Design the plate that clamps a lying capacitor by its front rim. Positions are from the can's axis, seen from the front with the vent up.

The rim is a rounded ring of 71 mm diameter. Four earthed M4 rods on a 60 mm square pull the plate against it with 200 N each, through washers 10.2 mm across. The bracket's earthed tongue runs on under the plate, its top 38.4 mm below the axis. Two live posts at 450 V DC come through at x = ±15.85. Ours are 17 mm across, but the trade's standard allows 17.7. Their faces stand 5 mm in front of the rim, and flat copper bars lie on them, so the plate must stay below that. Between posts and earthed metal we keep 8 mm of air and 10 mm of surface.

Gas must escape freely from a vent at y = 18. Polarity signs at y = 9, 8.4 mm wide together, must be readable. A 5 mm pip at (17, -18) on the capacitor rises 1.85 mm past the rim plane, and should stop the plate seating the wrong way round. Quantity: 3,000 a year, at up to 85 °C.

Live posts pass through this plate and earthed rods hold it, so it has to insulate. Phenolic laminate does, and is stiff enough at 4 mm, a stock thickness that leaves the post faces 1 mm proud for the bars.

The rods bend it most across the two post holes, where 39 mm of width are left. Two rods at 30 mm against half the rim, centred at 22.6, give 400 × 7.4 / (39 × 4² / 6) = 28 MPa.

The plate is 76 mm square with its corners cut off. Its lower edge, at 38 mm, clears the tongue by 0.4 mm. The post holes are 18.5 mm, which clears the largest standard post. From a post to the nearest washer there are still 19.6 mm.

One slot, 10 x 20 mm, runs from y = 4.5 to 24.5, so it shows the signs and frees the vent. The pip gets a blind pocket in the back, 8 mm across and 2.5 deep. Turned on the can, the plate lands on the pip and stands off.

Holes, slot and pocket are all cut from the back, in one set-up on a router.

CAD program (FreeCAD, mm):

```python
"""End plate."""

import FreeCAD as App
import Part
from FreeCAD import Vector

CORNER = 3.5
ROD_PITCH = 60
PLATE_W, PLATE_T, PLATE_ROD_HOLE, PLATE_POST_HOLE = 76, 4, 4.5, 18.5  # passes the standard's largest post, 17.7
SLOT_W, SLOT_L, SLOT_Y = 10, 20, 14.5
PIP_AT = (17, -18)
PIP_POCKET_D, PIP_POCKET_DEPTH = 8, 2.5
POST_PITCH = 31.7
ROD_PLACES = [Vector(x, y, 0) for x in (-ROD_PITCH / 2, ROD_PITCH / 2) for y in (-ROD_PITCH / 2, ROD_PITCH / 2)]
POST_PLACES = [Vector(x, 0, 0) for x in (-POST_PITCH / 2, POST_PITCH / 2)]

half = PLATE_W / 2
flat = half - CORNER
outline = Part.makePolygon([
    Vector(flat, -half, 0),
    Vector(half, -flat, 0),
    Vector(half, flat, 0),
    Vector(flat, half, 0),
    Vector(-flat, half, 0),
    Vector(-half, flat, 0),
    Vector(-half, -flat, 0),
    Vector(-flat, -half, 0),
    Vector(flat, -half, 0),
])
plate = Part.Face(outline).extrude(Vector(0, 0, PLATE_T))

r = SLOT_W / 2
y0 = SLOT_Y - SLOT_L / 2
y1 = SLOT_Y + SLOT_L / 2
slot = Part.Wire([
    Part.LineSegment(Vector(r, y0 + r, 0), Vector(r, y1 - r, 0)).toShape(),
    Part.Arc(Vector(r, y1 - r, 0), Vector(0, y1, 0), Vector(-r, y1 - r, 0)).toShape(),
    Part.LineSegment(Vector(-r, y1 - r, 0), Vector(-r, y0 + r, 0)).toShape(),
    Part.Arc(Vector(-r, y0 + r, 0), Vector(0, y0, 0), Vector(r, y0 + r, 0)).toShape(),
])

cuts = [Part.Face(slot).extrude(Vector(0, 0, PLATE_T))]
cuts += [Part.makeCylinder(PLATE_ROD_HOLE / 2, PLATE_T, p) for p in ROD_PLACES]
cuts += [Part.makeCylinder(PLATE_POST_HOLE / 2, PLATE_T, p) for p in POST_PLACES]
cuts.append(Part.makeCylinder(PIP_POCKET_D / 2, PIP_POCKET_DEPTH, Vector(*PIP_AT, 0)))

result = plate.cut(cuts)
Part.show(result)
```
